Four 3 mm leads run along the flat top of a robot's shoulder beam to each arm, up to 30 mm above it, and drop through a hole 92 mm from the robot's centre; they need a cover on each side, four a year, that comes off for service. Circuit boards fill the middle out to x = 56 mm, and the beam ends at x = 185 mm in an upright tongue 10 mm thick, 50.8 mm wide and 33.1 mm high, with 3.5 mm fillets at its root, top corners rounded to 3.5 mm and two M3 threads in its top edge at y = ±14 mm. The cover only has to stand up to handling indoors.

The tongue already gives the width, the height and two threads, so the cover can be a plain inverted channel that slips over it. It is 1.9 mm 5052-H32, laser cut and bent twice.

Outside it is 55 mm wide, which leaves 0.2 mm each side of the tongue, and 35 mm high, so that its roof rests on the tongue while its walls stand on the beam. The leads have 33 mm below the roof.

It runs from x = 58 to 185 mm, starting 2 mm clear of the boards, with its inner end open for the leads. Two M3 screws at the outer end hold it; the inner end merely rests, which is enough for a cover. At the outer end the walls are cut away 4 mm high, because the tongue's root fillets would otherwise hold them off.

The model, in OpenSCAD:

```openscad
// Beam cap, at the +x end. x and y are measured from the robot's centre, and z from the floor, 1117 mm below the beam's flat top.

$fn = 96;

T = 1.9;  // aluminium sheet
R = 2;    // its inside bend radius
CLEAR_M3 = 3.4;
BEAM_TOP = 1117;
BEAM_HALF = 185;
END_T = 10;
CAP_W = 55;
CAP_TOP = 1152;
CAP_START = 58;
CAP_SCREW = 14;
eps = 0.01;

module block(x0, x1, y0, y1, z0, z1) {
    translate([x0, y0, z0])
        cube([x1 - x0, y1 - y0, z1 - z0]);
}

// Upright rectangle from z0 to z1, with its two top corners rounded.
module arch(w, z0, z1, r) {
    hull() {
        translate([-w / 2, z0])
            square([w, z1 - z0 - r]);
        for (side = [-1, 1])
            translate([side * (w / 2 - r), z1 - r])
                circle(r);
    }
}

// Section of the bent strip, in (y, z).
module strip() {
    difference() {
        arch(CAP_W, BEAM_TOP, CAP_TOP, R + T);
        arch(CAP_W - 2 * T, BEAM_TOP - eps, CAP_TOP - T, R);
    }
}

// Holes that go down through the sheet from each place.
module bores(places, d, depth) {
    for (p = places)
        translate([p.x, p.y, p.z - depth - eps])
            cylinder(d = d, h = depth + 2 * eps);
}

difference() {
    translate([CAP_START, 0, 0])
        rotate([90, 0, 90])
            linear_extrude(BEAM_HALF - CAP_START)
                strip();
    block(BEAM_HALF - END_T - 1, BEAM_HALF + eps, -CAP_W, CAP_W, BEAM_TOP - eps, BEAM_TOP + 4);  // clears the tongue's root
    bores([for (side = [-1, 1]) [BEAM_HALF - END_T / 2, side * CAP_SCREW, CAP_TOP]], CLEAR_M3, T);
}
```
